- Needed: 24,000 a year, for a small indoor robot car that steers by skidding.
- Datum: the axle and the rim's mid-plane.
- The rim is 26 mm wide. Its edge flanges are 52 mm across and 1.5 mm thick. Inside them are seats 49.8 mm across, from 11.5 to 8.4 mm off the mid-plane, then a well 47.4 mm across.
- The axle must stand 33.5 mm above the floor, because sensors are set from it.
- The chassis plate's edge is 2 mm inboard of the rim's inner face.
- Each wheel carries 2.1 N and is driven with up to 0.08 N m.
- Hard floors and short carpet. It is fitted by hand, without glue, and must not creep round the rim.

Skidding scrubs the tread, and nobody should have to pump or glue anything, so the tyre is solid natural rubber, moulded in one piece. On the rim it is 67 mm across and as wide as the rim, which keeps the 2 mm to the chassis.

Its bore is 48.2 mm on a 49.8 mm seat, a stretch of about 3%. On some 200 mm² of rubber at 2 MPa that pulls with 12 N round the hoop and presses with 75 N on the seats. At a friction of 0.5 it holds 0.9 N m, some ten times the drive. To pass the flange it stretches 8%, which hands can manage.

The stretch also lifts the tread. Rubber keeps its volume, so 0.8 mm on the bore's radius becomes about 0.8 × 24.1 / 32.9 = 0.6 mm at the tread. A tread moulded 67 mm across would hold the axle about 34.1 mm above the floor, 0.6 mm too high. It is therefore moulded 65.8 mm across, and on the rim its radius is 32.9 + 0.6 = 33.5 mm, as the sensors need.

The crown falls 0.6 mm toward each shoulder, so a turn starts on the middle of the tread. Two ring grooves are about 0.9 mm deep. The pattern beside them repeats 24 times and is 0.5 to 0.7 mm deep, as its grooves have flat floors under a round tread. Its main grooves have flanks leaning 20°, so the mould's tread segments can pull out of the soft rubber.

The part in CadQuery (millimetres):

```python
"""Tyre. z is the axle, 0 at the rim's inner face; the rim's mid-plane is at z = 13."""

import math

import cadquery as cq

TYRE_R = 32.9                       # as moulded; the stretch on the rim lifts it to 33.5
WHEEL_W = 26
RIM_R = 26
BEAD_R = 24.9
FLANGE_T = 1.5
TREAD_PITCHES, TREAD_DEPTH, TREAD_DRAFT, TREAD_HALF, RIB_HALF, CROWN_DROP = 24, 0.65, 20, 9.9, 3.4, 0.6
TYRE_STRETCH = 0.8                  # on the tyre's radius


def turned(profile):
    """A profile of (radius, z), revolved about z."""
    return profile.revolve(360, (0, 0, 0), (0, 1, 0))


def tyre_section(depth, inside):
    """The tyre's outside less depth, closed by the corners inside (radius, distance from the middle)."""
    edge_r, edge_h = TYRE_R - CROWN_DROP - depth, WHEEL_W / 2 - depth
    shoulder = (
        cq.Workplane("XZ", origin=(0, 0, WHEEL_W / 2))
        .moveTo(edge_r, -TREAD_HALF)
        .threePointArc((TYRE_R - depth, 0), (edge_r, TREAD_HALF))
        .tangentArcPoint((29.4, edge_h), relative=False)
    )
    middle = shoulder.val().positionAt(0.5)
    corners = [*inside, *[(r, -h) for r, h in inside[-2::-1]], (29.4, -edge_h)]
    return (
        shoulder.polyline(corners, includeCurrent=True)
        .threePointArc((middle.x, WHEEL_W / 2 - middle.z), (edge_r, -TREAD_HALF))
        .close()
    )


def drafted(shape, lane, depth):
    """A groove of depth below the plane lane, narrowing by TREAD_DRAFT with sharp corners."""
    top = cq.Wire.makePolygon([lane.toWorldCoords(p) for p in shape], close=True)
    floor = top.offset2D(-depth * math.tan(math.radians(TREAD_DRAFT)), "intersection")[0]
    return cq.Solid.makeLoft([top, floor.translate(lane.zDir * -depth)])


def tread_grooves():
    """One pitch of the tread: on each side a step of the middle line, a bar, a horseshoe and three shoulder notches."""
    bar = [(-3.75, RIB_HALF), (-2.65, RIB_HALF), (-2.05, TREAD_HALF), (-3.15, TREAD_HALF)]
    horseshoe = [(-1.1, TREAD_HALF), (-1.5, 4.9), (2.9, 4.9), (3.4, TREAD_HALF), (2.3, TREAD_HALF), (1.9, 6), (-0.4, 6), (0, TREAD_HALF)]
    step = [(-3, RIB_HALF), (-3, 0.1), (1.2, 0.1), (1.2, 1.1), (-2, 1.1), (-2, RIB_HALF)]
    notch = [(29.8, -1.3), (29.8, -0.3), (31.8, 0.7), (34, 0.3), (34, -0.7), (32, -0.3)]
    grooves = cq.Workplane("XY")
    for side in (1, -1):
        cutter = (
            cq.Workplane("XY", origin=(0, 0, WHEEL_W / 2 + side * (TREAD_HALF + 0.4)))
            .polyline([(r, side * u) for r, u in notch])
            .close()
            .extrude(side * 4)
        )
        for i in range(3):
            grooves = grooves.union(cutter.rotate((0, 0, 0), (0, 0, 1), i * 360 / TREAD_PITCHES / 3))
    grooves = grooves.cut(turned(tyre_section(TREAD_DEPTH, [(20, 12), (20, 0)])))
    for side in (1, -1):
        for shapes, above, slope in (((step,), 0.1, 0), ((bar, horseshoe), 0.3, 0.08)):
            lane = cq.Plane((TYRE_R + above, 0, WHEEL_W / 2), (0, side, 0), (1, 0, side * slope))
            for shape in shapes:
                grooves = grooves.union(drafted(shape, lane, TREAD_DEPTH + 0.1))
    return grooves.val()


seat = WHEEL_W / 2 - FLANGE_T
bead = [(RIM_R + 0.9, WHEEL_W / 2), (RIM_R + 0.05, WHEEL_W / 2 - 0.4), (RIM_R + 0.05, seat), (BEAD_R - TYRE_STRETCH, seat - 0.05), (BEAD_R - TYRE_STRETCH - 0.1, 0)]
grooves = tread_grooves()
tyre = turned(tyre_section(0, bead))
for z in (WHEEL_W / 2 - RIB_HALF, WHEEL_W / 2 + RIB_HALF):
    line = [(TYRE_R - 1, z - 0.3), (TYRE_R + 1, z - 0.6), (TYRE_R + 1, z + 0.6), (TYRE_R - 1, z + 0.3)]
    tyre = tyre.cut(turned(cq.Workplane("XZ").polyline(line).close()))
tread = cq.Workplane("XY").polarArray(0, 0, 360, TREAD_PITCHES).eachpoint(lambda loc: grooves.moved(loc))

result = tyre.cut(tread)
```
